A lead screw in a dosing pump pushes and pulls, and one ball bearing takes the thrust both ways. The bearing sits in a pocket in an aluminium plate. Your part keeps it from lifting out. There are two in each instrument, so 400 a year.

Use the bearing's axis and its upper face as datum. The bearing is 19 mm across. Its outer ring has a flat land from 15.8 mm outward. Inside that its shield lies 0.3 mm lower, and the inner ring, 10.2 mm across, turns. The plate's top lies 0.05 mm below the bearing's face. The plate reaches 22 mm to each side, 18.5 to the front and 33 to the rear, and an 8 mm rod stands 23 behind the axis. A carriage 26 mm wide, centred on the axis, comes down to 2.0 mm above the datum. If the plunger jams, the screw lifts the bearing with up to 170 N.

Only 2 mm are free under the carriage, so this is a flat plate: 44 × 24 mm of 1.5 mm DC01, laser cut, tumbled and zinc plated. It leaves 0.5 mm under the carriage.

The 16 mm hole lets the plate touch the outer ring only. The bearing stands 0.05 proud, so two M3 screws really clamp it. They sit 17 mm either side of the axis. Their heads are higher than the gap, but start at 14.2 mm and so pass beside the carriage, which ends at 13.

The jam load is the weak point. With ends free to tilt, 85 N on a 7.5 mm lever bend the two 4 mm bands beside the hole to 213 MPa, above DC01's lower yield of 140. The plate lies flat beyond the screws, which hold its ends down. Fully clamped, the jam alone gives about 65 MPa, at the screws. The truth lies between, but tightening comes first. To draw the plate down 0.05 mm over the same 7.5 mm would take 1.5 × 210,000 × 1.5 × 0.05 / 7.5² = 420 MPa at the screws, so it yields there and takes a slight set. A jam test must show that it stays bent no further than tightening left it, and still clamps the bearing.

The model, in CadQuery:

```python
"""Bearing retainer. With the nut on the lead screw's end it makes the lower bearing take thrust both ways."""

import cadquery as cq

CLEAR = {3: 3.4, 4: 4.5}
BEARING_LIP = 16
SHEET = 1.5
LOWER_W = 44
PLATE_R = 4
RETAINER_D = 24
RETAINER_SCREWS = [(-17, 0), (17, 0)]

retainer = (
    cq.Workplane("XY")
    .rect(LOWER_W, RETAINER_D)
    .extrude(SHEET)
    .edges("|Z")
    .fillet(PLATE_R)
    .faces(">Z")
    .workplane(origin=(0, 0, SHEET))
    .hole(BEARING_LIP)
    .pushPoints(RETAINER_SCREWS)
    .hole(CLEAR[3])
)

result = retainer
```
